- Magnetic core of the rotor in a two-pole induction motor: 550 W, about 2,870 rpm at the pump's duty on 50 Hz, 1.8 N m.
- All diameters are on the shaft's axis; heights start at the core's lower face.
- Stator: 58 mm bore, 70 mm long at the same height, 24 slots with open mouths. The motor may draw at most 3 A at 230 V, so the magnetising current must stay low.
- Shaft: seat 18.04 mm, pressed in from below until its 19.05 mm collar meets the core.
- Cage: aluminium bars, cast in place through the core, join an end ring on each face. The rings are 8 mm thick and reach from 28.6 to 56.6 mm in diameter.
- It should start smoothly from any position.
- Runs warm and dry inside a closed motor.
- 10,000 a year.

The stator's 24 slot mouths sweep past each point of the rim 24 x 47.8 = 1,150 times a second. Solid steel would heat from eddy currents, so the core is a stack of 140 stamped laminations, 0.5 mm thick and interlocked in the die.

A wide air gap costs magnetising current. The rim is 57.4 mm across, which leaves 0.3 mm a side. Stamping and casting alone do not hold that, so the laminations carry 0.15 mm of stock and the rim is ground once the shaft is in.

The 18 slots widen outward from 2.8 to 5 mm, so the teeth between them keep an even 3.9 mm and no part of a tooth chokes the flux. Each slot is closed by a 0.7 mm bridge, which holds the molten aluminium in. All slots lie within the end rings' width.

The stack is twisted by 15°, one stator slot. Each bar then passes under a slot mouth gradually, which evens out the torque at starting.

The model, in FreeCAD:

```python
"""Rotor core."""

import math

import FreeCAD as App
import Part
from FreeCAD import Vector

STATOR_BORE = 58
CORE_H = 70
AIR_GAP = 0.3
ROTOR_BORE = 18
BARS = 18
SKEW = 15
CAGE_BAR = [(19.2, 1.4), (25.5, 2.5)]  # place and radius of its two ends; the teeth between are 3.9 wide and carry 1.7 T


def ring(outside, bore, height):
    body = Part.makeCylinder(outside / 2, height)
    return body.cut(Part.makeCylinder(bore / 2, height))


def cage_bar():
    (x1, r1), (x2, r2) = CAGE_BAR
    # the flanks are tangent to both ends
    c = (r1 - r2) / (x2 - x1)
    s = math.sqrt(1 - c * c)
    inner_top = Vector(x1 + r1 * c, r1 * s, 0)
    inner_bottom = Vector(x1 + r1 * c, -r1 * s, 0)
    outer_top = Vector(x2 + r2 * c, r2 * s, 0)
    outer_bottom = Vector(x2 + r2 * c, -r2 * s, 0)
    section = Part.Wire([
        Part.LineSegment(inner_bottom, outer_bottom).toShape(),
        Part.Arc(outer_bottom, Vector(x2 + r2, 0, 0), outer_top).toShape(),
        Part.LineSegment(outer_top, inner_top).toShape(),
        Part.Arc(inner_top, Vector(x1 - r1, 0, 0), inner_bottom).toShape(),
    ])

    # a straight sweep, turned by a helix of SKEW degrees over the height
    spine = Part.Wire([Part.makeLine(Vector(0, 0, 0), Vector(0, 0, CORE_H))])
    helix = Part.makeHelix(360 / SKEW * CORE_H, CORE_H, 1)
    sweep = Part.BRepOffsetAPI.MakePipeShell(spine)
    sweep.setAuxiliarySpine(helix, True, 0)
    sweep.add(section)
    sweep.build()
    sweep.makeSolid()
    return sweep.shape()


stock = 0

core = ring(STATOR_BORE - 2 * (AIR_GAP - stock), ROTOR_BORE - 2 * stock, CORE_H)
bar = cage_bar()
for i in range(BARS):
    core = core.cut(bar.rotated(Vector(0, 0, 0), Vector(0, 0, 1), i * 360 / BARS))

result = core
Part.show(result)
```
